We need a fixed pin for the arm that keeps a conveyor's gearbox from turning. It stands on an aluminium side plate, 12 mm thick, tapped M8 right through at that spot.

Measured out from the plate's face, a polyurethane bush with a 16 mm bore, 25 mm outside, sits from 45 to 61 mm. It pushes sideways with up to 350 N, in both directions, and mustn't creep along the pin. The arm's true position can be out by about a millimetre, and the pin has to be set to suit it at assembly, without forcing the bush. Dry indoor air. One per machine, 12 a year.

I make it a turned sleeve of S355 with one M8 screw right through it into the side plate. Drilled, turned and parted off in one chucking, its faces come out square to the pin.

The foot is 20 mm across and 45 mm long, and the bush sits on a 16 mm pin beyond it. The 2 mm step stops the bush on one side, and a large washer under the screw's head stops it on the other.

The bore is 10.5 mm, so the sleeve can shift 1.25 mm each way round the screw. You let the arm place it, then tighten.

The load acts at 53 mm: 350 N × 0.053 m = 18.6 N m at the foot. With 15 kN in the screw, the ring of 20 by 10.5 mm stays shut up to about 48 N m if the screw is central in the bore. With the sleeve shifted the full 1.25 mm, the screw pulls off centre and uses up 15 kN × 1.25 mm = 19 N m of that. About 29 N m is left, which is still enough. Friction, about 2 kN, holds it sideways. Zinc plating keeps it from rusting.

The part in FreeCAD (millimetres):

```python
"""Gearbox pillar."""

import FreeCAD as App
import Part
from FreeCAD import Vector

RAIL_X = 254
RAIL_W = 27
SIDE_T = 12
SIDE_X = RAIL_X + RAIL_W + SIDE_T
GEAR_X = 379
GEAR_FACE = 29
TORQUE_T = 8
TORQUE_BUSH_L = 16
GEAR_PILLAR_D, GEAR_PILLAR_PIN, GEAR_PILLAR_BORE = 20, 16, 10.5  # the wide bore lets the pillar be set where the arm puts it


def half_section(points):
    """The face of a turned piece from (r, z) points."""
    corners = [Vector(r, 0, z) for r, z in points]
    return Part.Face(Part.makePolygon([*corners, corners[0]]))


GEAR_PILLAR = GEAR_X - GEAR_FACE - (TORQUE_T + TORQUE_BUSH_L) / 2 - SIDE_X  # from the side plate to the bush
GEAR_PILLAR_END = GEAR_PILLAR + TORQUE_BUSH_L
GEAR_PILLAR_PROFILE = [(GEAR_PILLAR_D / 2, 0), (GEAR_PILLAR_D / 2, GEAR_PILLAR), (GEAR_PILLAR_PIN / 2, GEAR_PILLAR),
                       (GEAR_PILLAR_PIN / 2, GEAR_PILLAR_END - 0.5), (GEAR_PILLAR_PIN / 2 - 0.5, GEAR_PILLAR_END)]

pillar = half_section([(GEAR_PILLAR_BORE / 2, 0), *GEAR_PILLAR_PROFILE, (GEAR_PILLAR_BORE / 2, GEAR_PILLAR_END)]).revolve(
    Vector(0, 0, 0), Vector(0, 0, 1), 360)

result = pillar
Part.show(result)
```
